A plastic cover is screwed to six sheet-metal tabs along the upper edge of an indoor robot's body. At each tab a soft layer must keep the plastic off the metal and stop splashes from reaching the screw hole. The tab is 24 mm wide and reaches 22 mm from its bend, with an M4 thread in its middle, 12 mm from the bend. The cover's inner face lies parallel to it, 0.8 mm away. The layer is glued to the tab before the cover is lowered on. 600 are used a year, at 5 to 40 °C.

The pad is cut from 0.8 mm EPDM sheet, as thick as the gap. Sheet of 1 mm would have to be squeezed by a fifth, and the screw can't do that. Solid rubber between two faces can only bulge at its edges, which makes so broad and thin a pad about 25 times as stiff as the rubber itself, at 4 MPa. A fifth then takes 0.2 × 100 MPa × 440 mm², nearly 9 kN, and a stainless M4 screw yields at about 4 kN. A 1 mm pad would hold the cover up to 0.2 mm too far out, or the plastic would bow round the screw. Sheet of 0.8 mm fills the gap, and a lightly tightened screw presses it tight round the hole. Laser cutting suits 600 small pieces a year and needs no die.

The pad is as wide as the tab, 24 mm. It is 19 mm long, with its hole in the exact middle, so it can't be glued on the wrong way round. That length ends half a millimetre short of the tab's tip and starts 2.5 mm from the bend, where the metal is flat.

The 4.5 mm hole clears the M4 screw. The corners are rounded to R1.

The model, in CadQuery:

```python
"""Tab gasket. The origin is the hole's centre on the tab's face; the tab's bend lies at y = -12."""

import cadquery as cq

CLEAR = {1.6: 1.8, 3: 3.4, 4: 4.5, 5: 5.5, 6: 6.6, 8: 9}
GASKET_T = 0.8  # the whole gap: the screw can't squeeze solid rubber
TAB_W = 24
TAB_L = 22
TAB_HOLE = 12

gasket = (
    cq.Workplane("XY")
    .rect(TAB_W, 2 * (TAB_L - TAB_HOLE) - 1)
    .extrude(GASKET_T)
    .edges("|Z")
    .fillet(1)
    .faces(">Z")
    .workplane(origin=(0, 0, GASKET_T))
    .hole(CLEAR[4])
)

result = gasket
```
